- Closes the end of a drone's landing runner and lets it slide over soil and stubble without digging in.
- Runner: aluminium tube, 9.525 mm outside, 0.7 mm wall, sawn square.
- The runner's axis is 6.25 mm above level ground, held there by fittings 12.5 mm across further along.
- The cap should touch the ground together with those fittings.
- A heavy landing on the runner's end puts about 100 N on one cap, from below.
- Mud, rain, knocks from the transport case.
- 400 a year.

To touch down with the fittings, the cap must be 12.5 mm across. It slips over the tube, so that the sawn edge can't catch in stubble.

The sleeve covers 10 mm of the tube, with 0.1 mm of glue gap all round and a wall of 1.4 mm. Spread over 9.5 x 10 mm, 100 N is about 1 MPa. Its mouth flares slightly to start on the tube. Inside, a shoulder meets the tube's end and sets the depth; behind it is a shallow conical hollow.

The nose stands 4 mm beyond the tube and is rounded by 4 mm, so it rides up over soil. PA12 is tough and slides well, and such small parts fill gaps between larger ones in the sintering bed.

The part in FreeCAD (millimetres):

```python
"""Runner cap."""

import math

import FreeCAD as App
import Part
from FreeCAD import Vector

GLUE = 0.1
RUNNER_D = 9.525
TEE_D = 12.5
END_CAP_DEPTH = 10
TOP = 4
ROUND_R = 4

# Half section in the XZ plane, from the lower end of the rounded corner to its upper end
outline = Part.makePolygon([
    Vector(TEE_D / 2, 0, TOP - ROUND_R),
    Vector(TEE_D / 2, 0, -END_CAP_DEPTH),
    Vector(RUNNER_D / 2 + 0.4, 0, -END_CAP_DEPTH),
    Vector(RUNNER_D / 2 + GLUE, 0, 1 - END_CAP_DEPTH),
    Vector(RUNNER_D / 2 + GLUE, 0, 0),
    Vector(RUNNER_D / 2 - 1, 0, 0),
    Vector(1, 0, 1.5),
    Vector(0, 0, 1.5),
    Vector(0, 0, TOP),
    Vector(TEE_D / 2 - ROUND_R, 0, TOP),
])

d = ROUND_R * math.sqrt(0.5)
corner = Part.Arc(
    Vector(TEE_D / 2 - ROUND_R, 0, TOP),
    Vector(TEE_D / 2 - ROUND_R + d, 0, TOP - ROUND_R + d),
    Vector(TEE_D / 2, 0, TOP - ROUND_R),
).toShape()

profile = Part.Face(Part.Wire(outline.Edges + [corner]))
result = profile.revolve(Vector(0, 0, 0), Vector(0, 0, 1), 360)
Part.show(result)
```
